Each rotor pod of a drone shows a green light downward through a window in its metal cover. This part closes the window.

Datum: the window's centre, on the cover's inner floor.
- The floor is 2 mm thick. The opening is 7.4 x 9.4 mm inside and tapers to 7.2 x 9.2 mm outside.
- The lamp sits on a circuit board 3.5 mm above the floor.
- The cover's round inner wall, radius 24.3 mm, has its centre 19 mm away, along the opening's short side. A raised heat pad begins 5.5 mm from the datum on the side toward that centre.
- The light must be visible from the ground by day.
- Rain, dust and -10 to 40 °C outside; the joint must keep water out.
- It must not be possible to push the part out from inside.
- 12,000 a year.

The part has to pass light, colour it and seal a small tapered hole, 12,000 times a year. Green polycarbonate, injection moulded, does this in one piece.

The body follows the opening's 3° taper, with about 0.12 mm a side for glue. It is 2.8 mm deep, so it stands 0.8 mm proud of the 2 mm floor, and its outer edge is rounded by 0.6 mm.

A 1.3 mm flange rests on the floor inside, so the lens cannot fall or be pushed outward. It leaves 2.2 mm to the board. The flange overlaps the opening on three sides only. On the fourth, the round wall comes within about 0.9 mm of the opening at the flange's corners, too little for a useful ledge.

Parting line and gate lie at the flange, where nobody sees them.

The part in build123d (millimetres):

```python
"""Lamp lens."""

import math
from build123d import *

DRAFT = 1
COVER_T = 2
LAMP_L = 7
LAMP_W = 9


def tan(degrees):
    return math.tan(math.radians(degrees))


def inset(points, by):
    """An anticlockwise polygon with its sides moved in: all alike, or each by its own amount."""
    by = by if isinstance(by, list) else [by] * len(points)
    normals = [(Vector(b) - Vector(a)).normalized().rotate(Axis.Z, 90) for a, b in zip(points, points[1:] + points[:1])]
    moved = []
    for k, (x, y) in enumerate(points):
        m, n = normals[k - 1], normals[k]
        det = m.X * n.Y - m.Y * n.X
        moved.append((x + (by[k - 1] * n.Y - by[k] * m.Y) / det, y + (by[k] * m.X - by[k - 1] * n.X) / det))
    return moved


def flat(points, z=0, plane=Plane.XY):
    return Face(Wire.make_polygon([plane.from_local_coords((x, y, z)) for x, y in points]))


def oblong(x0, x1, y0, y1):
    return [(x0, y0), (x1, y0), (x1, y1), (x0, y1)]


def drafted(points, z0, z1, draft=DRAFT, plane=Plane.XY):
    """A polygon at z0 that narrows toward z1."""
    with BuildPart() as prism:
        loft([flat(points, z0, plane), flat(inset(points, abs(z1 - z0) * tan(draft)), z1, plane)], ruled=True)
    return prism.part


with BuildPart() as lens:
    add(drafted(oblong(-LAMP_L / 2 - 0.08, LAMP_L / 2 + 0.08, -LAMP_W / 2 - 0.08, LAMP_W / 2 + 0.08), 0, -COVER_T - 0.8, 3))
    fillet(lens.edges().group_by(Axis.Z)[0], 0.6)
    add(drafted(oblong(-LAMP_L / 2 - 1, LAMP_L / 2 - 0.6, -LAMP_W / 2 - 1.5, LAMP_W / 2 + 1.5), 0, 1.3, 3))  # flange

result = lens.part
```
